- Gives a dividing head's spindle fixed stops for squares, hexagons and octagons, without counting crank turns, and shuts the front bearing against coolant. 400 a year.
- Datum: the front face of the bearing's inner ring, positive toward the chuck. Only this ring, up to 80 mm diameter, may be touched; it carries bearing thrust.
- Spindle: 60.02 mm, no key here.
- Housing: bore 109.98 mm, ending at 13 mm.
- Dial, keyed to the spindle: a recess 136.4 mm wide from 14 to 24 mm. Three M6 screws and three 5 mm dowels come from it, alternating every 60 degrees on a 59 mm radius.
- Stop pin: in the housing, parallel to the spindle at 62 mm radius, with a 1:5 tapered tip. Pushed home, its cone is 7 mm across at 14 mm and ends 6 mm further on.
- Load on the pin, clamp open: 60 Nm / 0.062 m = 968 N.

Twenty-four holes serve 4, 6 and 8 divisions. They are tapered 1:5 from a 7 mm mouth, so the pin seats without play. The taper is 7.5 mm deep and the pin enters 6 mm, so it wedges before it bottoms.

An error here reaches the work in full: 0.02 mm at 62 mm radius is about 1 minute of arc. So the 24 holes are cut in one clamping, in a disc turned from C45.

The 136 mm rim is 10 mm thick and fills the dial's recess. Torque comes from the dial through the dowels, 60 / 0.059 / 3 = 340 N each, so the bore needs no keyway. Screws and dowels lie midway between index holes.

The hub, 109.6 mm, turns inside the housing with 0.19 mm all round. Its groove, 104 mm at the root, squeezes a 3.5 mm O-ring by about 0.5 mm. A raised rim of 80 mm, 1.5 mm high, presses only the bearing's inner ring.

The model, in build123d:

```python
"""Index disc. Its z points toward the chuck; the datum, the front face of the bearing's inner ring, is at z = 80."""

from math import cos, radians, sin, tan
from typing import NamedTuple
from build123d import *

CUT = Mode.SUBTRACT
PITCH = {3: 0.5, 4: 0.7, 5: 0.8, 6: 1, 8: 1.25, 10: 1.5, 12: 1.75, 16: 2}  # ISO metric coarse
DRILL_POINT = 140
SLIP = 0.02  # play of a located fit
TIGHT = 0.02


class Holes(NamedTuple):
    """Like holes: each place lies on the face, its z pointing out."""
    places: list
    d: float
    depth: float
    kind: str = "drill"  # or ream, tap, flat
    counterbore: tuple = ()
    countersink: float = 0
    fine: float = 0  # pitch, if not coarse

    @property
    def pilot(self):
        """Diameter and depth of the drilled hole."""
        if self.kind == "tap":
            pitch = self.fine or PITCH[self.d]
            return round(self.d - pitch, 1), self.depth + 3 * pitch
        return (self.d - 0.2, self.depth + 1) if self.kind == "ream" else (self.d, self.depth)


def polar(r, angle):
    return r * cos(radians(angle)), r * sin(radians(angle))


def circle_of(n, r, z, start=0, down=False):
    return [Pos(*polar(r, start + 360 * k / n), z) * Rot(180 * down, 0, 0) for k in range(n)]


def steps(z, *lengths, edge=0.5, bore=False):
    """A turned outline (diameter, z) from lengths (diameter, up to z, [chamfer]); free corners are chamfered."""
    way, points = -1 if bore else 1, []
    sizes = [None, *(length[0] for length in lengths), None]
    for before, (d, end, *own), after in zip(sizes, lengths, sizes[2:]):
        most = own[0] if own else edge
        a, b = (most if other is None else max(min(most, way * (d - other) / 2), 0) for other in (before, after))
        points += [(d - 2 * way * a, z), (d, z + a), (d, end - b), (d - 2 * way * b, end)]
        z = end
    return list(dict.fromkeys((round(d, 4), round(z, 4)) for d, z in points))


def grooved(outline, *grooves):
    """The outline with square grooves (root diameter, from z, width)."""
    for root, z, width in grooves:
        k = sum(point[1] < z for point in outline)
        d = outline[k][0]
        outline = [*outline[:k], (d, z), (root, z), (root, z + width), (d, z + width), *outline[k:]]
    return outline


DIRECT_R = 62
DIRECT_ANGLE = 7.5
DIAL_BACK = 94
DISC_FRONT = 104
JOURNAL = 60 + TIGHT
DISC_D = 136
DIAL_SCREW_R = 59
DIAL_SCREW_ANGLE = 45
NOSE_RING = (104, 84, 4.7)  # on the disc's hub: it enters the housing with the spindle, and shuts the front bearing
DISC = grooved(steps(80, (80, 81.5, 0), (109.6, DIAL_BACK), (DISC_D, DISC_FRONT)), NOSE_RING)
DISC_BORE = steps(80, (JOURNAL + SLIP, DISC_FRONT), bore=True)
DIRECT_MOUTH, DIRECT_TAPER = 7, 1 / 5  # the pin seats in these tapers without play
DIRECT_HOLES = Holes(circle_of(24, DIRECT_R, DIAL_BACK, DIRECT_ANGLE, down=True), 5.5, 11)
DIRECT_SEAT = [(DIRECT_HOLES.d, (DIRECT_HOLES.d - DIRECT_MOUTH) / DIRECT_TAPER), (DIRECT_MOUTH, 0)]
DISC_HOLES = [Holes(circle_of(3, DIAL_SCREW_R, DISC_FRONT, DIAL_SCREW_ANGLE), 6, 12, "tap"),
              Holes(circle_of(3, DIAL_SCREW_R, DISC_FRONT, DIAL_SCREW_ANGLE + 60), 5, 11, "ream")]


def turned(outside, inside=None, mode=Mode.ADD):
    """Revolves outlines (diameter, z, [radius of the arc that leads there]) about z."""
    inside = inside or [(0, outside[0][1]), (0, outside[-1][1])]
    points = [*outside, *inside[::-1], outside[0]]
    with BuildSketch(Plane.XZ, mode=Mode.PRIVATE) as section:
        with BuildLine():
            for (d0, z0, *_), (d1, z1, *arc) in zip(points, points[1:]):
                if (d0, z0) != (d1, z1):
                    (RadiusArc if arc else Line)((d0 / 2, z0), (d1 / 2, z1), *arc)
        make_face()
    revolve(section.sketch.faces(), Axis.Z, mode=mode)


def round_piece(outside, inside=None):
    with BuildPart() as piece:
        turned(outside, inside)
    return piece.part


def drill(*groups, angle=DRILL_POINT):
    tools = []
    for holes in groups:
        d, depth = holes.pilot
        point = 0 if holes.kind == "flat" else d / 2 / tan(radians(angle / 2))
        outline = [(0, -depth - point), (d, -depth), (d, -holes.depth), (holes.d, -holes.depth)]
        if holes.counterbore:
            outline += [(holes.d, -holes.counterbore[1]), (holes.counterbore[0], -holes.counterbore[1])]
        if holes.countersink:
            outline += [(holes.d, (holes.d - holes.countersink) / 2), (holes.countersink, 0)]
        tool = round_piece([*outline, (outline[-1][0], 0.1)])
        tools += [place * tool for place in holes.places]
    add(tools, mode=CUT, clean=False)


with BuildPart() as disc:
    turned(DISC, DISC_BORE)
    drill(DIRECT_HOLES, *DISC_HOLES)
    add([place * round_piece(DIRECT_SEAT) for place in DIRECT_HOLES.places], mode=CUT)

result = disc.part
```
